Please design the front half of a toy cat's head, with eyes, nose, muzzle, mouth and whiskers whose edges a painter can follow. The datum is the body's vertical axis at the top of its collar; y points forward.

The rear half meets yours at y = 0. Its outline there is a half circle of radius 36.5 mm centred at z 28, and below that a half ellipse 39 mm deep, cut off flat at z 0.1. It has a rebate 1.3 mm deep and wide, starting 0.86 mm inside the skin. The rebate starts at z 4.3, breaks off from 7.5 mm below each screw to 6.5 mm above it, and stops 2.5 mm short of the crown. Its 2.3 mm tapping screws arrive at x ±26, z 47.5 and reach 6.2 mm past the joint.

The collar is a 1.8 mm plate, flat on top out to radius 24, with a hole of radius 19.1, chamfered 0.5 mm at both edges. Below it there is room to radius 24. The collar too is split at y = 0: the closed head goes into its front half before the rear half is fitted. The head must not lift out. A child may press on the crown with 90 N. Indoor toy, 100,000 a year.

Everything on a face points forward, so I draw this ABS moulding straight to the front and need no slides. The wall is 1.8 mm.

A neck of radius 19 passes through the collar, and its flange, radius 21.5 and 1.6 mm thick, hooks 1.9 mm under the plate. The head's flat floor rests on the collar's top, so the 90 N never reaches the flange.

The face is sunk 0.4 mm, with a step that stands square to the skin and gives the paint a clean edge. The mouth lies 0.8 mm below the head's skin, the whiskers are grooves 1 mm wide and 0.4 mm deep, and the eyes stand 0.9 mm proud. The muzzle is cored from behind and the nose is hollow with a 1.8 mm wall, since solid lumps would sink. Just above the mouth the muzzle is still about 3 mm thick, so a shallow sink mark may show there.

At the joint a lip 1.2 mm long and 0.8 mm thick enters the rebate. Two 4.8 mm bosses run into the side wall and take the screws.

The part in build123d (millimetres):

```python
"""Front head. z counts from the ground under the toy: the collar's top, the brief's datum, is at z = 118."""

import math
from functools import cache
from build123d import *

WALL = 1.8  # shells
DRAFT, LEAST_DRAFT = 0.7, 0.5  # degrees
SHUT_OFF = 5  # degrees that a window's edge leans where steel shuts on steel
ROOT_R = 0.5
PLAY = 0.1
LIP_H, LIP_W = 1.2, 0.8  # step joint along the seam
SIDES = (1, -1)  # right, left
FRONT = 1
PILOT = 1.8
BOSS_D = 4.8
HEAD_R, HEAD_Z, CHIN_DROP = 36.5, 146, 39  # a ball, drawn out to an ellipse below its middle
HEAD_SCREW = (26, 165.5)  # x, z
NECK_R = 19
NECK_FLANGE_R = 21.5
NECK_FLANGE_T = 1.6
FACE = [(0, 166), (13, 165.5), (25, 161), (31, 152), (31.5, 141), (26, 129.5), (15, 122.5), (0, 120.5)]  # x, z
FACE_STEP, MOUTH_DEPTH, EYE_RISE = 0.4, 0.8, 0.9
MOUTH = [(0, 139.5), (10, 138.5), (19, 135.5), (11, 128), (0, 125)]
MUZZLE_AT, MUZZLE_HALF, MUZZLE_R = (0, 16.5, 147), 30, 22
EYE_AT, EYE_SIZE = (6.3, 165.5), (6, 7)
NOSE_AT, NOSE_R = (0, 36.5, 156.5), 5.3
WHISKERS = [((9, 152.5), (24, 155)), ((9, 148.5), (26, 147.5)), ((9, 144.5), (24, 140.5))]
WHISKER_W, WHISKER_DEPTH = 1, 0.4
COLLAR_Z = 115
COLLAR_BEAD = 3
COLLAR_TOP = COLLAR_Z + COLLAR_BEAD
SLOPE, LEAST_SLOPE, SHUT_SLOPE = (math.tan(math.radians(angle)) for angle in (DRAFT, LEAST_DRAFT, SHUT_OFF))
X, Y, Z = Vector(1, 0, 0), Vector(0, 1, 0), Vector(0, 0, 1)


def pin(d, at, way, length, draft=0):
    """A round boss or hole, d across at its start, that widens by the draft as it runs."""
    end = d / 2 + length * math.tan(math.radians(draft))
    place = Plane(origin=at, z_dir=way)
    return Solid.make_cone(d / 2, end, length, place) if draft else Solid.make_cylinder(d / 2, length, place)


def pilot(at, way, depth):
    """The cored hole for a tapping screw."""
    return pin(PILOT + 0.05, at, way, depth, -LEAST_DRAFT)


def block(xs, ys, zs):
    return Solid.make_box(*(max(v) - min(v) for v in (xs, ys, zs)), Plane(origin=(min(xs), min(ys), min(zs))))


def layer(z0, z1, reach=45):
    """All between two heights at the seam y = 0. It thins by the draft toward the front and the back."""
    less = reach * math.tan(math.radians(LEAST_DRAFT))
    corners = [(0, z0), (reach, z0 + less), (reach, z1 - less), (0, z1), (-reach, z1 - less), (-reach, z0 + less)]
    return Solid.extrude(Face(Wire.make_polygon([(-reach, y, z) for y, z in corners])), X * 2 * reach)


def notches(part):
    """The sharp inside corners of a part."""
    sides, solid = {}, part.solid()
    for face in solid.faces():
        for edge in face.edges():
            sides.setdefault(edge, []).append(face.normal_at(edge @ 0.5))
    return ShapeList(edge for edge, (a, *b) in sides.items() if b and a.dot(b[0]) < 0.9 and solid.is_inside(edge @ 0.5 + (a - b[0]).normalized() * 0.05))


def closed(edge, *corners):
    """The edge, shut by straight lines from its end through the corners."""
    points = [edge @ 1, *corners, edge @ 0]
    return Wire([edge, *(Edge.make_line(a, b) for a, b in zip(points, points[1:]))])


def flowing(half, y):
    """A closed line at y that flows through the points (x, z) and their mirror images."""
    points = [*half, *((-x, z) for x, z in half[-2:0:-1])]
    return Edge.make_spline([Vector(x, y, z) for x, z in points], periodic=True)


def figure(half, y0, y1):
    """A prism along y with such an outline."""
    return Solid.extrude(Face(Wire([flowing(half, y0)])), Y * (y1 - y0))


def stroke(a, b, width):
    """A line with round ends, as a face."""
    with BuildSketch() as outline:
        SlotCenterPoint(((a[0] + b[0]) / 2, (a[1] + b[1]) / 2), b, width)
    return outline.sketch


def head_line(inset, z0):
    """The head's outline at the seam on its right, from height z0 to the crown."""
    r, drop = HEAD_R - inset, CHIN_DROP - inset
    start = math.asin((z0 - HEAD_Z) / drop)
    turns = [start + (math.pi / 2 - start) * k / 16 for k in range(17)]
    points = [Vector(r * math.cos(t), 0, HEAD_Z + (r if t > 0 else drop) * math.sin(t)) for t in turns]
    return Edge.make_spline(points, [Vector(-r * math.sin(start), 0, drop * math.cos(start)), X * -r], parameters=turns, scale=False)


@cache
def head_body(inset, side, z0=COLLAR_TOP + PLAY):
    line = head_line(inset, z0)
    return Solid.revolve(Face(closed(line, Vector(0, 0, z0))), 180, Axis((0, 0, 0), Z * side))


def face_cone(y0, y1, count=48):
    """From the head's centre through the face's outline, so that the step round the face stands square to the skin."""
    outline, rays = flowing(FACE, 0), []
    for k in range(count):
        x, _, up = outline @ (k / count) - Z * HEAD_Z
        y = HEAD_R * math.sqrt(1 - (x / HEAD_R) ** 2 - (up / (HEAD_R if up > 0 else CHIN_DROP)) ** 2)
        rays.append(Vector(x, y, up) / y)
    return Solid.make_loft([Wire([Edge.make_spline([Z * HEAD_Z + ray * y for ray in rays], periodic=True)]) for y in (y0, y1)], ruled=True)


def muzzle(inset, lift=0):
    with BuildPart() as oval:
        with BuildSketch(Plane(origin=Vector(MUZZLE_AT) + Z * lift)):
            Ellipse(MUZZLE_HALF - inset, MUZZLE_R - inset)
            split(bisect_by=Plane.XZ)
        revolve(axis=Axis(Vector(MUZZLE_AT) + Z * lift, X))
    return oval.part


def seam_band(outer, inner, y0, y1):
    """The strip between two lines in the seam's plane, from y0 to y1, on the right and on the left."""
    strip = Face(Wire([outer, Edge.make_line(outer @ 1, inner @ 1), inner, Edge.make_line(inner @ 0, outer @ 0)]))
    right = Solid.extrude(strip.moved(Pos(0, y0, 0)), Y * (y1 - y0))
    return [right, right.mirror(Plane.YZ)]


def head_band(inset, width, longer, y0, y1):
    """Below and above the screws."""
    spans = [(start - longer, end + longer) for start, end in ((0.06, 0.52), (0.7, 0.96))]
    return [band for span in spans for band in seam_band(*(head_line(inset + more, COLLAR_TOP + 1).trim(*span) for more in (0, width)), y0, y1)]


def tower(x, z, d, side, toward, length=26):
    """A screw's boss that starts at the seam, and reaches sideways into the wall beside it."""
    rings = []
    for y in (0, side * length):
        outline = stroke((0, 0), toward, d + 2 * abs(y) * SLOPE) if toward else Face(Wire.make_circle(d / 2 + abs(y) * SLOPE))
        rings.append((Plane.XZ.offset(-y) * Pos(x, z) * outline).wires()[0])
    return Solid.make_loft(rings, ruled=True)


def half_turn(points, side):
    """A profile (r, z), turned about the figure's axis through the front or the rear."""
    return Solid.revolve(Face(Wire.make_polygon([(r, 0, z) for r, z in points])), 180, Axis((0, 0, 0), Z * side))


def half_disc(r, z0, z1, side):
    return half_turn([(0, z0), (r, z0), (r, z1), (0, z1)], side)


def head_shell(side):
    """Half the head with its neck, whose flange hooks under the collar."""
    floor, bore = COLLAR_TOP + PLAY, NECK_R - WALL
    flange = COLLAR_TOP - WALL - PLAY
    with BuildPart() as shell:
        add(head_body(0, side) & layer(floor, 200))
        add(head_body(WALL, side, floor + 1) & layer(floor + WALL, 200), mode=Mode.SUBTRACT)
        add(half_disc(NECK_R, flange - 1, floor + 1, side))
        add(half_disc(NECK_FLANGE_R, flange - 3, flange + 1, side) & layer(flange - NECK_FLANGE_T, flange))
        add(pin(2 * bore, (0, 0, flange - 2), Z, 10), mode=Mode.SUBTRACT)
        fillet(notches(shell.part), ROOT_R)
    return shell.part


x, z = HEAD_SCREW
ahead = Plane.XZ.offset(-HEAD_R - 6)
with BuildPart() as head:
    add(head_shell(FRONT))
    add(face_cone(5, 45).cut(head_body(FACE_STEP, FRONT)), mode=Mode.SUBTRACT)
    add(muzzle(0).cut(head_body(WALL / 2, FRONT)) & figure(FACE, 19, 45))
    with BuildSketch(ahead, mode=Mode.PRIVATE) as eyes:
        with Locations(*((s * EYE_AT[0], EYE_AT[1]) for s in SIDES)):
            Ellipse(*EYE_SIZE)
    add([(Solid.extrude(eye, Y * -22) & head_body(-EYE_RISE, FRONT)).cut(head_body(WALL / 2, FRONT)) for eye in eyes.sketch.faces()])
    add(figure(MOUTH, 20, 45).cut(head_body(MOUTH_DEPTH, FRONT)), mode=Mode.SUBTRACT)
    lines = [stroke((s * a[0], a[1]), (s * b[0], b[1]), WHISKER_W) for a, b in WHISKERS for s in SIDES]
    lines.append(stroke((0, NOSE_AT[2] - NOSE_R - 1), (0, MOUTH[0][1] + 2), WHISKER_W))
    add(Compound([Solid.extrude((ahead * line).face(), Y * -22) for line in lines]).cut(muzzle(WHISKER_DEPTH)), mode=Mode.SUBTRACT)
    add(muzzle(WALL + 0.7, 1.8) & block((-40, 40), (20, 45), (120, 170)), mode=Mode.SUBTRACT)
    with Locations(Plane(origin=NOSE_AT, z_dir=Y)):
        Sphere(NOSE_R, arc_size1=0, align=None)
        Sphere(NOSE_R - WALL, arc_size1=0, align=None, mode=Mode.SUBTRACT)
    add(pin(2 * NOSE_R, NOSE_AT, -Y, 6, DRAFT).cut(head_body(WALL / 2, FRONT), muzzle(WALL + 0.4, 1.8)))
    add(pin(2 * (NOSE_R - WALL), NOSE_AT, -Y, 8, DRAFT), mode=Mode.SUBTRACT)
    add([tower(s * x, z, BOSS_D, FRONT, (s * 1.6, 1.2)) & head_body(WALL / 2, FRONT) for s in SIDES])
    add([pilot((s * x, 0, z), Y, 11) for s in SIDES], mode=Mode.SUBTRACT)
    add(head_band(WALL / 2, LIP_W, 0, 0, -LIP_H))  # lip

result = head.part
```
